The rear wall of a rail cart's welded frame carries two overhung wheels and one end of a drive shaft. Measured across from the cart's middle, plus to the right as seen from inside the cart, and up from the wheel flanges' lowest point, the wheel housings sit at ±370, 70 and the shaft's cap at −219, 118, each with a 74 mm pilot, an 80 mm square flange on the outer face and four M8 screws on a 90 mm circle; each wheel pushes up with 6.2 kN, 52 mm outside the flange's seat. The wall reaches side plates at ±497 and a deck at 165, passes under rails at 155 beyond ±443, lets through cooling air and two 54 × 24 mm cable liners at 99 and 191, 146, and lets 15 mm long T-slot nuts with 10 mm tongues slide down 30 mm from −285, 88 and 42 mm from 290, 130. It also takes two M6 standoffs at ±216, 64, a cable bridge on two M5 screws at 100 and 190, 118, and a floor cover on four M4 screws in the lower edge at ±90 and ±260; 150 are needed yearly.

The wheel load twists each housing with 6.2 × 52 = 322 N m. The lower two screws hold it over a lever of 72 mm, so each pulls 2.2 kN.

I use 15 mm S355, laser cut and welded into the frame. Welding moves the plate, so the three seats are faced, bored and tapped afterwards. Each seat is 84 mm square and 2 deep, which leaves 13 mm of thread for M8.

The lower edge drops to 24 only around the wheel bores, where 9 mm of plate remains below each bore. Between the wheels it stays at 42. The top steps from 165 to 155 where the rails pass.

The two nut slots are 10.6 wide and 47 and 59 long: travel, nut and 2 mm. A 170 × 52 window with round corners lets the air through. Small threads for standoffs, a cable bridge and a floor cover follow in a jig.

The model, in build123d:

```python
"""Rear bulkhead. Its face on z = 0 looks outward."""

import math
from functools import cache
from build123d import *

DOWN = (0, 0, -1)
BACK = (0, 1, 0)
SIDES = (-1, 1)
ON_FACE = (Align.CENTER, Align.CENTER, Align.MIN)


def pair(x, y):
    return [(-x, y), (x, y)]


def about(centre, spots):
    return [(centre[0] + x, centre[1] + y) for x, y in spots]


def ring(r, angles):
    return [(r * math.cos(math.radians(a)), r * math.sin(math.radians(a))) for a in angles]


def on(z, spots):
    return [(x, y, z) for x, y in spots]


PITCH = {2: 0.4, 3: 0.5, 4: 0.7, 5: 0.8, 6: 1, 8: 1.25, 10: 1.5, 12: 1.75}
RUN_OUT = 3  # a blind hole is drilled this many pitches past its thread
HALF_WIDTH = 500
FLANGE_R = 70
AXLE_Z = FLANGE_R  # heights count from the wheel flanges' lowest point
AISLE_X = 370
BOTTOM, SKIRT_Z, FRAME_TOP = 42, 57, 165
PLATE, SHEET = 10, 3
CHAIN_PITCH = 12.7
TEETH = 15
PITCH_R = CHAIN_PITCH / 2 / math.sin(math.pi / TEETH)
NEAR_LINKS = 40
FAR_LINKS = 108


def span(links):
    return (links - TEETH) / 2 * CHAIN_PITCH


LAY_X = (span(NEAR_LINKS) ** 2 - span(FAR_LINKS) ** 2) / (4 * AISLE_X)
LAY_Z = AXLE_Z + math.sqrt(span(NEAR_LINKS) ** 2 - (AISLE_X + LAY_X) ** 2)
NEAR_ANGLE, FAR_ANGLE = [math.degrees(math.atan2(AXLE_Z - LAY_Z, sx * AISLE_X - LAY_X)) for sx in SIDES]
IDLER_TEETH = 11
IDLER_R = CHAIN_PITCH / 2 / math.sin(math.pi / IDLER_TEETH)
IDLER_LIFT = PITCH_R + IDLER_R  # from the line of the axles
IDLER_SLOT = 10.6
IDLER_TRAVEL = 30
FAR_TRAVEL = 42
SLOT_NUT = (15, 15, 6)


def beside_run(x, angle, lift):
    """The point at x that lies lift above the line from the lay shaft to an aisle axle."""
    a = math.radians(angle)
    return (x, LAY_Z + (x - LAY_X) * math.tan(a) + lift / abs(math.cos(a)))


AISLE_IDLERS = {-1: beside_run(-285, NEAR_ANGLE, IDLER_R - PITCH_R), 1: beside_run(290, FAR_ANGLE, IDLER_LIFT)}
HOUSING_D = 74
BULKHEAD_FACE = -32
HOUSING_SQUARE = 80
HOUSING_SCREWS = ring(45, (45, 135, 225, 315))
AISLE_FACE = 457
BULKHEAD_T, BULKHEAD_BOTTOM = 15, AXLE_Z - 46
FLANGE_SEAT = (HOUSING_SQUARE + 4, HOUSING_SQUARE + 4, 2)  # milled into the bulkheads after welding
BULKHEAD_OUT = AISLE_FACE + BULKHEAD_FACE + FLANGE_SEAT[2]
BULKHEAD_Y = BULKHEAD_OUT - BULKHEAD_T
RAIL_Z = FRAME_TOP - PLATE
FRAME_X = HALF_WIDTH - SHEET
EAR_X = 443
POST_DECK_TAP = 9
SEAT_R = 8
BULKHEAD_BORES = pair(AISLE_X, AXLE_Z) + [(LAY_X, LAY_Z)]
BULKHEAD_TAPS = [s for c in BULKHEAD_BORES for s in about(c, HOUSING_SCREWS)]
BRIDGE_X = 145
BRIDGE_Z = 136
BRIDGE_SCREWS = pair(45, -18)
CABLE_WINDOWS = about((BRIDGE_X, BRIDGE_Z + 10), pair(46, 0))
CABLE_WINDOW = (54, 24)
CABLE_WINDOW_R = 8
BELLY_SCREWS = [(x, BULKHEAD_Y + BULKHEAD_T / 2) for x in (-260, -90, 90, 260)]
BELLY_TAPS = [(x, BOTTOM, BULKHEAD_T / 2) for x, _ in BELLY_SCREWS]
LOW_POSTS = pair(216, 64)


def hole(spots, d, depth, way=DOWN):
    with Locations(*[Plane(origin=s, z_dir=way).location for s in spots]):
        Cylinder(d / 2, depth, align=ON_FACE, mode=Mode.SUBTRACT)


def blind_tap(spots, m, depth, way=DOWN):
    hole(spots, m, depth, way)
    hole(spots, m - PITCH[m], depth + RUN_OUT * PITCH[m], way)


def slab(spots, size, r=0, mode=Mode.ADD):
    """Blocks that stand on the spots, with their upright edges rounded."""
    with BuildSketch(mode=Mode.PRIVATE) as base:
        RectangleRounded(size[0], size[1], r) if r else Rectangle(size[0], size[1])
    for spot in spots:
        extrude(Pos(*spot) * base.sketch, amount=size[2], mode=mode)


def window(spots, size, depth, r=2):
    slab(on(0, spots), (*size, depth), r, Mode.SUBTRACT)


def outline(corners):
    """A face through corners (x, y) or (x, y, radius)."""
    with BuildSketch(mode=Mode.PRIVATE) as face:
        Polygon(*[c[:2] for c in corners], align=None)
        for x, y, r in [c for c in corners if len(c) == 3]:
            fillet(face.vertices().sort_by_distance((x, y, 0))[0], r)
    return face.sketch


def both_halves(half):
    return half + [(-c[0], *c[1:]) for c in reversed(half)]


def idler_slots(spots, travel, depth):
    window(about((0, -travel / 2), spots), (IDLER_SLOT, travel + SLOT_NUT[1] + 2), depth, 1)


@cache
def bulkhead_blank():
    t = BULKHEAD_T
    with BuildPart() as plate:
        extrude(outline(both_halves([(AISLE_X - 65, BOTTOM, 10), (AISLE_X - 47, BULKHEAD_BOTTOM, 10), (AISLE_X + 47, BULKHEAD_BOTTOM, 10), (EAR_X, SKIRT_Z, 10),
                                     (FRAME_X, SKIRT_Z), (FRAME_X, RAIL_Z), (EAR_X, RAIL_Z), (EAR_X, FRAME_TOP)])), amount=t)
        window([(-40, 97)], (170, 52), t, 15)  # cooling air
        window(CABLE_WINDOWS, CABLE_WINDOW, t, CABLE_WINDOW_R)
        idler_slots([AISLE_IDLERS[-1]], IDLER_TRAVEL, t)
        idler_slots([AISLE_IDLERS[1]], FAR_TRAVEL, t)
        hole(on(t, BULKHEAD_BORES), HOUSING_D, t)
        hole(on(t, BULKHEAD_TAPS), 8, t)
        hole(on(t, LOW_POSTS), 6, t)
        hole(on(t, about((BRIDGE_X, BRIDGE_Z), BRIDGE_SCREWS)), 5, t)
        blind_tap(BELLY_TAPS, 4, POST_DECK_TAP, BACK)
    return plate.part


with BuildPart() as plate:
    add(bulkhead_blank())
    slab(on(0, BULKHEAD_BORES), FLANGE_SEAT, SEAT_R, Mode.SUBTRACT)

result = plate.part
```
